Background: the magnet core of a six-pole servo rotor is a stack 140 mm long, made of identical sheets, on a 36.08 mm shaft.
- Two keys, opposite each other, 10 mm wide, reach 21 mm from the axis.
- Magnets with an inner radius of 31.55 mm are glued on in four rows of 35 mm. Each row is turned 5° from the last, to even out cogging, symmetrically about the middle of the stack.
- The sheets must locate the magnets round the rotor; the gap between neighbours is 2.2 mm.
- The magnets' flux stands still in the core.
- Peak torque 25 Nm; the stack is glued to the shaft.
- 3,000 rotors a year, all from one sheet shape.

A steady flux causes no core loss to speak of, so plain DC01 in 1 mm will do and electrical steel is not needed. At 420,000 sheets a year a progressive die is the obvious tool.

The 63 mm blank has six ribs, 2 mm wide and 1 mm high, which fit between the magnets and place them without a jig. The stagger comes from the key notches. One opposite pair lies 7.5° from a rib and the other 2.5°. The first two rows use one pair each; turned over, the same sheets give the mirrored angles for the other two. So one die makes all four rows, 5° apart.

The bore is 36.18 mm, which leaves 0.05 mm all round for glue. Notches 10.1 mm wide reach 21.3 mm from the axis, and at least 9.7 mm of steel stays outside them for the flux. Each sheet passes on only 25 / 140 = 0.18 Nm.

CAD program (OpenSCAD, mm):

```openscad
// Rotor sheet.

$fn = 240;

BOND_PLAY = 0.1;  // round the stacks, for their epoxy
POLES = 6;
CORE_D = 63;
CORE_BORE = 36;
DISC_PRESS = 0.08;
CORE_SHEET_T = 1;
KEY_W = 10;
KEY_NOTCH_DEPTH = 3.3;
KEY_ANGLES = [90, 270];  // two keys, which balance each other
CORE_RIB_W = 2;  // ribs that locate the magnets
CORE_RIB_H = 1;
MAGNET_ROWS = 4;
STAGGER = 5;

CORE_SEAT_R = (CORE_BORE + DISC_PRESS) / 2;

function row_angle(row) = STAGGER * (row - (MAGNET_ROWS - 1) / 2);

KEY_NOTCH_ANGLES = [
    for (angle = KEY_ANGLES, row = [0 : MAGNET_ROWS / 2 - 1])
        angle + row * 360 / POLES - row_angle(row)
];

module rounded_rectangle(size, r) {
    offset(r = r)
        offset(delta = -r)
            square(size, center = true);
}

module key_notch() {
    bottom = CORE_BORE / 2 - 3;
    top = CORE_BORE / 2 + KEY_NOTCH_DEPTH;
    translate([(bottom + top) / 2, 0])
        rounded_rectangle([top - bottom, KEY_W + BOND_PLAY], 0.5);
}

linear_extrude(height = CORE_SHEET_T)
    difference() {
        union() {
            circle(r = CORE_D / 2);
            for (i = [0 : POLES - 1])
                rotate((i + 0.5) * 360 / POLES)
                    translate([CORE_D / 2, 0])
                        rounded_rectangle([2 * CORE_RIB_H, CORE_RIB_W], 0.3);
        }
        circle(r = CORE_SEAT_R + BOND_PLAY / 2);
        for (angle = KEY_NOTCH_ANGLES)
            rotate(angle)
                key_notch();
    }
```
